The battery of a stair-climbing truck hangs between two mast posts and is changed by hand. Design the guide on the right post that steers it in and holds it when the mast leans back by 72°.

Datum: the post's inner face, its centreline, and the height of the battery's middle.
- Battery side: 20 mm from the post's face. Two tongues stand 6 mm out from it, from 10 to 18 mm behind the centreline, at heights -39 to -19 and +23 to +43 mm.
- Plug contacts below carry its weight. It is clear of them after 17 mm of lift; 40 mm are free above.
- It then comes out to the rear.
- Post: countersunk holes for M5 screws from inside it, at -60 and +62 mm.
- A cross strip, 5 mm thick, lies flush with the post's front, 22.5 mm ahead. Its 3.2 mm screw holes are 6 mm inboard, at -17 and +3 mm.

Battery 3.1 kg; at 5 g each guide holds 75 N. Outdoors. 300 a year.

The battery should drop in behind something and lift out over it, without a catch. So the guide has a ledge ahead of the tongues and two lips behind them, with 0.3 mm of play at each.

The lips stand at -69 to -13 and +17 to +49 mm. Lifted by 31 mm, the lower tongue passes through the gap between them and the upper one passes over the top. That is enough to clear the contacts and within the 40 mm free. Their tops flare by 4 mm over 8 mm to catch a battery set down carelessly.

Acetal lets the tongues slide dry and ignores rain. At 300 a year it is milled from plate in three set-ups, cheaper than a mould. The body is 19.5 mm deep, 0.5 mm short of the battery, with sloped ends.

Two 6 mm holes take M5 inserts for the post's screws. Two 2.3 mm pilots in the front face take tapping screws through the strip.

CAD program (build123d, mm):

```python
"""Right guide. x = 0 is the post's inner face, with the battery on the -x side; y runs to the rear from the post's centreline.
z is the height over the floor: the battery's middle, from which the brief counts, is at z = 531."""

from collections import defaultdict, namedtuple
from build123d import *

POST_X = 166
POST = (30, 45)
POST_IN = POST_X - POST[0] / 2
FLAT_RUNG_Z = 524
FLAT_RUNG = (36, 5)
GUIDE_Z = (462, 602)
GUIDE_SCREWS = (471, 593)
PACK = (262, 190)
PACK_AT = (18, 531)
TONGUE = (6, 8)
LIP_Z = ((GUIDE_Z[0], 518), (548, 580))
LIP_FLARE = (4, 8)
PITCH = {3: 0.5, 4: 0.7, 5: 0.8, 6: 1, 8: 1.25, 10: 1.5, 12: 1.5, 16: 1.5, 20: 1.5, 25: 1.5}  # from M12 on they are gland threads
CLEARANCE = {3: 3.4, 4: 4.5, 5: 5.5, 6: 6.6, 8: 9, 10: 11}
PILOT_D = 2.3
RIVET_NUT = {4: (6, 9.5), 5: (7, 10.5)}  # hole, and length as set
X = Vector(1, 0, 0)
Y = Vector(0, 1, 0)
SIDES = (-1, 1)
HANGING = (Align.CENTER, Align.CENTER, Align.MAX)
Bore = namedtuple("Bore", "kind at along d depth")


def axis(at, way):
    """A place whose z points along way."""
    way = Vector(way).normalized()
    return Plane(at, x_dir=Y if abs(way.X) > 0.9 else X, z_dir=way).location


def hole_sizes(kind, d):
    """The diameters of a Bore's hole and of its countersink."""
    if kind == "nut":
        return RIVET_NUT[d][0], RIVET_NUT[d][0] + 1
    return (CLEARANCE[d], 2.24 * d) if kind == "sunk" else (d, 0)


def drill(holes):
    """Cuts a list of Bores: plain, reamed, tapped (through), blind (tapped), sunk for an ISO 10642 head, or for a rivet nut."""
    alike = defaultdict(list)
    for h in holes:
        alike[h.kind, h.d, h.depth].append(axis(h.at, -Vector(h.along)))
    for (kind, d, depth), places in alike.items():
        with Locations(places):
            hole, sink = hole_sizes(kind, d)
            Cylinder(hole / 2, depth, align=HANGING, mode=Mode.SUBTRACT)
            if sink:
                with Locations((0, 0, 0.5)):
                    Cone(0, sink / 2 + 0.5, sink / 2 + 0.5, align=HANGING, mode=Mode.SUBTRACT)
            if kind == "blind":
                core, deep = d - PITCH[d], depth + 3 * PITCH[d]
                Cylinder(core / 2, deep, align=HANGING, mode=Mode.SUBTRACT)
                with Locations((0, 0, -deep)):
                    Cone(0, core / 2, 0.3 * core, align=HANGING, mode=Mode.SUBTRACT)


def outline(*corners):
    """A face through corners (x, y), rounded where they are (x, y, radius)."""
    face = Face(Wire.make_polygon([c[:2] for c in corners]))
    face = face if face.normal_at().Z > 0 else Face(Wire.make_polygon([c[:2] for c in reversed(corners)]))
    for x, y, r in (c for c in corners if len(c) == 3):
        face = face.fillet_2d(r, [face.vertices().sort_by_distance((x, y, 0))[0]])
    return face


FLAT_RUNG_SCREWS = [(i * (POST_IN - 6), j * 10) for i in SIDES for j in SIDES]
GUIDE_Y, GUIDE_DEEP = (FLAT_RUNG[1] - POST[1] / 2, PACK_AT[0] + 6), POST_IN - PACK[0] / 2 - 0.5
GROOVE_AT, GROOVE_Y, GROOVE_W = GUIDE_DEEP - TONGUE[0], PACK_AT[0] - TONGUE[1] / 2, TONGUE[1] + 0.6


def guide_outline(hand):
    (low, high), toe, crest = GUIDE_Z, -11 * hand, -GUIDE_DEEP * hand
    return outline((0, low), (toe, low, 4), (crest, low + 18, 4), (crest, high - 18, 4), (toe, high, 4), (0, high))


def guide_holes(hand):
    return ([Bore("plain", (0, 0, z), -hand * X, 6, 8) for z in GUIDE_SCREWS]
            + [Bore("plain", (hand * (x - POST_IN), GUIDE_Y[0], FLAT_RUNG_Z + z), Y, PILOT_D, 10) for x, z in FLAT_RUNG_SCREWS if x > 0])


def guide_lips():
    """The two lips behind the groove, in (y, z); their tops are flared."""
    front, rear, (wide, long) = GROOVE_Y + GROOVE_W / 2, GUIDE_Y[1], LIP_FLARE
    return [outline((front, low), (rear, low), (rear, high), (front + wide, high), (front, high - long)) for low, high in LIP_Z]


hand = 1

front, (low, high) = GROOVE_Y - GROOVE_W / 2, GUIDE_Z
room = outline((front, low), (GUIDE_Y[1], low), (GUIDE_Y[1], high), (front, high)) - guide_lips()
with BuildPart() as p:
    extrude(Plane.XZ.offset(-GUIDE_Y[1]) * guide_outline(hand), GUIDE_Y[1] - GUIDE_Y[0], dir=-Y)
    extrude(Plane.YZ.offset(-hand * GROOVE_AT) * room, TONGUE[0], dir=-hand * X, mode=Mode.SUBTRACT)
    drill(guide_holes(hand))

result = p.part
```
